- The air brake that sets the pace of a music movement. It turns on an upright spindle at about 1,900 rpm, driven by roughly 0.08 N mm.
- Datum: foot of its hub, on the spindle's axis.
- Hub: brass, 6 mm in diameter and 6 high. A slit 0.4 mm wide runs across its top, 3 mm deep, and the brake is soldered in it.
- Above the hub stand a coil spring 3.2 mm across and a clip 4 mm across. The spindle ends at height 12.8.
- Room: 20 mm radius between two plates; from 1 mm below the datum to 25.5 above.
- A 2 mm pin sometimes enters its circle from the side to stop it.
- 100 a year.

Air drag grows with the fourth power of a blade's half-width, so the brake should use the width there is. One flat blade 35 mm wide leaves 2.5 mm to each plate. It is 23 mm high, and stands from 0.5 to 23.5 mm above the hub's foot.

Spring steel of 0.3 mm is light, fits the slit, and is not bent when it meets the stop pin. Laser cutting gives the whole outline in one pass, and tumbling takes off the burr. The corners are rounded to 1 mm.

A notch from below lets the blade straddle its hub. It is 6.2 mm wide up to the bottom of the slit. Above that it narrows to 4.4 mm, so a tongue on each side enters the slit for soldering. The notch clears the clip and ends 0.7 mm above the spindle.

The drag can only be estimated, so the width is to be settled by a timed run.

The part in CadQuery (millimetres):

```python
"""Fly. It is notched round its hub, in whose slit it stands, and round the spring above.

Drawn flat: the origin is the middle of its lower edge, on one face, 0.5 mm above the hub's foot. y runs up the
spindle, and z through the blade's thickness, whose middle lies on the spindle's axis.
"""

import math
import cadquery as cq

BARREL_AT = (42, 88)


def polar(r, angle, about=(0, 0)):
    return about[0] + r * math.cos(math.radians(angle)), about[1] + r * math.sin(math.radians(angle))


GREAT = (0.7, 105, 15, 0.3)
SECOND = (0.6, 75, 15, 0.3)
THIRD = (0.5, 64, 16, 0.3)
CAMS_AT = polar(GREAT[0] * (GREAT[1] + GREAT[2]) / 2, 215, BARREL_AT)
THIRD_AT = polar(SECOND[0] * (SECOND[1] + SECOND[2]) / 2, 135, CAMS_AT)
CRANK_AT = polar(THIRD[0] * (THIRD[1] + THIRD[2]) / 2, 155, THIRD_AT)
COCK_T = 5
COCK_GAP = 18
FLY_R = 17.5
FLY_H = 23
FLY_T = 0.3
FLY_Z = 107
FLY_NOTCH = (4.4, 13)
FLY_HUB = (6, 6)
FLY_SLIT = 3
FLY_HUB_Z = COCK_GAP / 2 + COCK_T + 1

seat = CRANK_AT[1] + FLY_HUB_Z + FLY_HUB[1] - FLY_SLIT - FLY_Z
fly = (
    cq.Workplane("XY")
    .box(2 * FLY_R, FLY_H, FLY_T, centered=(True, False, False))
    .edges("|Z")
    .fillet(1)
)
for width, height in ((FLY_HUB[0] + 0.2, seat), FLY_NOTCH):
    fly = fly.cut(cq.Workplane("XY").rect(width, 2 * height).extrude(FLY_T))

result = fly
```
